Under a robot joint's drive board, a support has to take the push of a soft heat pad, about 100 N, that would otherwise bend the board. From the joint's axis on the brake's flat end face, which is 84 or 100 mm across, the board's underside is 17.6 mm up, and its transistors cover x −52 to −36 mm over a width of 68 mm, with a bare strip just outside them. An encoder board of 81 mm diameter lies 10 mm up, a code ring of 60 mm diameter turns below it, and the brake has two M3 threads on a 72 mm circle, 15° either side of −x. The place is warm and the board is live; 900 a year.

The only free place to hold the board is the bare strip beyond x −52, which lies outside the brake's edge. So the rest is an L: a 6 mm foot screwed to the brake, and a 5 mm wall that stands at x −57 to −52 and rises 17.6 mm to the board. It is 68 mm wide, as long as the row of transistors.

The foot ends at x −31, 1 mm clear of the code ring. M3 heads on it reach 9 mm, 1 mm under the encoder board.

On the smaller brake the wall overhangs by 12.5 mm to its middle. With the full 100 N the foot sees 1,250 N mm / 408 mm³ = 3 MPa.

Phenolic laminate insulates, so it can touch a live board, and it keeps its height when warm, where a soft plastic would creep. It is milled from plate in two set-ups.

CAD program (FreeCAD, mm):

```python
"""Board rest. Stands on the brake, and bears on a bare strip beside a large board's transistors, so that the heat pad lies between supports."""

import FreeCAD as App
import Part
from FreeCAD import Vector
from math import cos, radians, sin

CLEARANCE = {3: 3.4}
READER_STANDOFF, BOARD_STANDOFF, BOARD = 10, 6, 1.6
REST_X, REST_W, REST_WALL, REST_FOOT, REST_SCREW_ANGLE = (-57, -31), 68, 5, 6, 15  # props a large board under its heat pad
LARGE_BOARD_PCD = 72

REST_H = READER_STANDOFF + BOARD + BOARD_STANDOFF


def rest_screws(z):
    angles = [radians(180 + side * REST_SCREW_ANGLE) for side in (1, -1)]
    return [Vector(LARGE_BOARD_PCD / 2 * cos(a), LARGE_BOARD_PCD / 2 * sin(a), z) for a in angles]


def rest_holes():
    return [Part.makeCylinder(CLEARANCE[3] / 2, REST_FOOT + 2, place) for place in rest_screws(-1)]


corner = Vector(REST_X[0], -REST_W / 2, 0)
foot = Part.makeBox(REST_X[1] - REST_X[0], REST_W, REST_FOOT, corner)
wall = Part.makeBox(REST_WALL, REST_W, REST_H, corner)
rest = foot.fuse(wall).removeSplitter()
rest = rest.cut(rest_holes())

result = rest
Part.show(result)
```
